Behind a tray sealer's side frame the film roll needs a support: this is the near one, 1,500 a year. Take x forward from the frame's heel, z up from the bench and y inward from the frame's inner face.

The part lies against that face and on the frame's foot flange, whose top is at z 17 and whose inside corner radius is 2 mm. An M5 screw joins it to the frame at x 46, z 31.5. The frame has another 5.5 mm hole at x 11, z 31.5, which takes no screw and stays open through this part. A foot's M5 screw comes up through both at x 10, y 11. The rear foot sits at x -238, y 11, and its washer also tops out at z 17.

Two rods carry the roll. Each is held by an M5 screw through this part, at x -257.5 and -176, both at z 31.5. A full roll weighs 4 kg. It reaches out to y 23, and as it empties its underside sinks from z 29 to just under z 20. The surroundings are damp and wiped daily.

The roll puts only about 10 N on each rod end, so stiffness in handling and a good seat matter more than strength. An angle in 2 mm 304 does it: laser-cut, one fold, brushed.

The upright leg lies flat on the frame and rises to z 41, which leaves 9.5 mm above the rod centres. The foot leg is 22 mm wide. It takes both foot screws, lies at z 17 to 19 and ends 1 mm short of the roll, so it clears even an empty core.

The fold has an inside radius of 2 mm and so an outside radius of 4. That clears the frame's 2 mm corner, and the rail beds on both faces. One side screw and the shared foot screw fix it to the frame, and the rear foot carries its tail, so it does not hang as a cantilever. The upright leg's ends are cut at 45°, and all screw holes are 5.5 mm.

CAD program (FreeCAD, mm):

```python
"""Near rail."""

import math

import FreeCAD as App
import Part
from FreeCAD import Vector

CLEAR = {3: 3.4, 4: 4.5, 5: 5.5, 6: 6.6, 8: 9}  # clearance holes
T = 2
BEND = 2 * T  # outside radius
FRAME_Y = 135
BASE = 15
FLANGE = 24
ROD_Z = 31.5
RAIL_SCREW = (46, ROD_Z)
RAIL_HOLE = (11, ROD_Z)
RAIL_X, RAIL_TOP = (-275, 76), 41
SPINDLES = [(-257.5, ROD_Z), (-176, ROD_Z)]
FEET_X = (-238, 10, 359)
FOOT_Y = 122


def lean(x, z):
    """The point at height z on the 45 degree line that leaves the frame's underside at x."""
    return (x - (z - BASE), z)


def foot_flange(x0, x1, z, width, mitre=3):
    """The bend and flange under an upright web whose outer face is y = 0."""
    outer = BEND * (1 - math.sqrt(0.5))
    inner = BEND - (BEND - T) * math.sqrt(0.5)

    def point(y, height):
        return Vector(x0, y, z + height)

    profile = Part.Wire([
        Part.Arc(point(0, BEND), point(outer, outer), point(BEND, 0)).toShape(),
        Part.makeLine(point(BEND, 0), point(width, 0)),
        Part.makeLine(point(width, 0), point(width, T)),
        Part.makeLine(point(width, T), point(BEND, T)),
        Part.Arc(point(BEND, T), point(inner, inner), point(T, BEND)).toShape(),
        Part.makeLine(point(T, BEND), point(0, BEND)),
    ])
    flange = Part.Face(profile).extrude(Vector(x1 - x0, 0, 0))
    corner = [
        e for e in flange.Edges
        if abs(e.CenterOfMass.x - x1) < 1e-4 and abs(e.CenterOfMass.y - width) < 1e-4
    ]
    return flange.makeChamfer(mitre, corner)


low = BASE + T + BEND
tops = [lean(x + T, RAIL_TOP) for x in RAIL_X]
outline = [*[lean(x + T, low) for x in RAIL_X], tops[1], tops[0]]
points = [Vector(x, 0, z) for x, z in outline]
web = Part.Face(Part.makePolygon(points + points[:1])).extrude(Vector(0, T, 0))
top_corners = [
    e for e in web.Edges
    if abs(e.CenterOfMass.z - RAIL_TOP) < 1e-4 and abs(e.CenterOfMass.y - T / 2) < 1e-4
]
web = web.makeFillet(3, top_corners)

web_holes = [
    Part.makeCylinder(CLEAR[5] / 2, T, Vector(x, 0, z), Vector(0, 1, 0))
    for x, z in [*SPINDLES, RAIL_SCREW, RAIL_HOLE]
]
foot_holes = [
    Part.makeCylinder(CLEAR[5] / 2, T, Vector(x, FRAME_Y - T - FOOT_Y, BASE + T))
    for x in FEET_X[:2]
]
rail = (
    web.cut(web_holes)
    .fuse(foot_flange(RAIL_X[0] - T, RAIL_X[1] - BEND - T, BASE + T, FLANGE - T))
    .cut(foot_holes)
    .removeSplitter()
)

result = rail
Part.show(result)
```
